A stereo camera looks out through the flat plastic front of a robot's head. Each lens barrel is 14.0 mm in diameter and stands 1.5 mm proud of the front, in a 14.4 mm hole. Design a trim for each barrel that hides the gap and keeps the glass from touching a table when the head is laid on its face.

The barrels are 60 mm apart, and the front is 44 mm high with the lenses at mid-height. The trim mustn't press on the barrel, or it would shift the camera's aim. It carries no load but a light bump, and it stays in dry rooms. Four a year.

A plain ring covers the gap and guards the glass. At four a year it is turned from 6061 bar, bored and parted off in one chucking.

The bore is 14.1 mm, so the ring slips over the 14.0 mm barrel without gripping it and hides the 14.4 mm hole. The outside is 19 mm. That leaves a flat 2.3 mm wide round the hole, about 120 mm² to glue to the front; no screws are needed for a part that carries nothing.

It is 3 mm thick. The barrel stands out 1.5 mm, so the ring's rim lies another 1.5 mm ahead of it and meets a table first. Making it much thicker would bring the rim into the edge of a wide view. The outer front edge has a 0.4 mm chamfer, so it isn't sharp to the touch.

The model, in build123d:

```python
"""Lens ring."""

from build123d import *

Z = Vector(0, 0, 1)
UP, DOWN = (Align.CENTER, Align.CENTER, Align.MIN), (Align.CENTER, Align.CENTER, Align.MAX)
LEAD_IN = 0.4
BARREL_D = 14
LENS_RING_D = 19
LENS_RING_T = 3
LENS_BORE = BARREL_D + 0.1


def at(origin, z=Z, x=None):
    return Plane(origin, x_dir=x, z_dir=z).location


def drill(points, way, d, depth):
    """Holes from these mouths into the piece; way points out of it."""
    with Locations(*[at(point, way) for point in points]):
        Cylinder(d / 2, depth, align=DOWN, mode=Mode.SUBTRACT)


with BuildPart() as bezel:
    Cylinder(LENS_RING_D / 2, LENS_RING_T, align=UP)
    chamfer(bezel.edges().sort_by(Axis.Z)[-1], LEAD_IN)
    drill([(0, 0, LENS_RING_T)], Z, LENS_BORE, LENS_RING_T)

result = bezel.part
```
